- Upright side member of an orchard robot's front frame; it carries one front wheel's suspension. 50 a year.
- Datum: x forward from the robot's middle, z up from the ground.
- A bulkhead ends at x = 103; the frame's front plate begins at x = 647.
- Wishbone brackets sit on the outer face with feet 120 × 30 mm, centred at x = 425, z = 150 and 260.
- Damper lugs, 36 mm high, sit at x = 362 to 392 about z = 408. At full bump the damper pushes with 0.84 kN, leaning 32° inward.
- Three cross struts, 35 mm high and 4 mm thick, join the inner face to the opposite member: one at x = 367, z = 408, and two at x = 380 and 470, z = 150.
- A 12 mm tie rod crosses with its axis at x = 343 to 357, z = 172 to 187. It is fitted from below, with the wheels straight, at x = 343.
- A 6 mm horizontal rib crosses at z = 178, from x = 607 to the front plate. A knock on the bumper loads it rearward with 11.5 kN at this member.
- Mud and water.

Everything here is fixed to one upright plane, so I make it a single laser-cut plate of 3 mm S235, 544 mm long, with z from 125 to 440. All brackets are then welded to a flat face, and 10 mm of plate stay below the lower bracket. The damper's inward push, 0.84 × sin 32° = 0.45 kN, would bend so thin a plate by itself; the upper cross strut carries it across to the opposite member.

The tie rod needs an opening, and since it comes from below, that opening is a slot in the lower edge. It is 35 mm wide at the bottom, from x = 325 to 360. Above z = 167 it widens to x = 377 for the rod's swing. The rod's underside comes down to z = 166, but even with its axis at x = 357 and z = 172 it clears the step's corner, which is rounded to 4 mm, by √(7² + 9²) − 4 − 6 = 1.4 mm. The step leaves plate behind the lower bracket, whose foot begins at x = 365.

The rib enters a slot 40 mm deep and 6.2 high in the front edge. If the 11.5 kN passed only through the plate along its two edges, the shear would be 11,500 / (2 × 40 × 3) = 48 MPa.

Two diamond openings, 64 × 40 mm before their corners are rounded, lie at x = 250 and 560.

CAD program (FreeCAD, mm):

```python
"""Front side, drawn flat: x is the brief's x, y is the brief's z, and the thickness runs along z."""

import FreeCAD as App
import Part
from FreeCAD import Vector

AXLE_X = 425
PLATE_T = 3
FRAME_END = 650
FRONT_TOP = 440
BAY_FRONT = 100
BAY_FLOOR = 140
BUMPER_RIB = (40, 6)
BUMPER_Z = 178
STEER_ARM = 82


def outline(points):
    """A plate with a polygon outline; a third number rounds that corner."""
    corners = [Vector(p[0], p[1], 0) for p in points]
    solid = Part.Face(Part.makePolygon(corners + corners[:1])).extrude(Vector(0, 0, PLATE_T))
    for x, y, radius in (p for p in points if len(p) > 2):
        middle = Vector(x, y, PLATE_T / 2)
        edges = [e for e in solid.Edges if e.CenterOfMass.distanceToPoint(middle) < 0.01]
        solid = solid.makeFillet(radius, edges)
    return solid


INNER_END = FRAME_END - PLATE_T

rear, rod_x = BAY_FRONT + PLATE_T, AXLE_X - STEER_ARM
plate = outline([(rear, FRONT_TOP), (rear, BAY_FLOOR - 15), (rod_x - 18, BAY_FLOOR - 15, 4), (rod_x - 18, 208, 8), (rod_x + 34, 208, 8), (rod_x + 34, 167, 6), (rod_x + 17, 167, 4),
                 (rod_x + 17, BAY_FLOOR - 15, 4), (600, BAY_FLOOR - 15), (INNER_END, 150), (INNER_END, FRONT_TOP)])
for x in (250, 560):
    plate = plate.cut(outline([(x - 32, 345, 4), (x, 325, 4), (x + 32, 345, 4), (x, 365, 4)]))
plate = plate.cut(Part.makeBox(BUMPER_RIB[0], BUMPER_RIB[1] + 0.2, PLATE_T,
                               Vector(INNER_END - BUMPER_RIB[0], BUMPER_Z - BUMPER_RIB[1] / 2 - 0.1, 0)))

result = plate
Part.show(result)
```
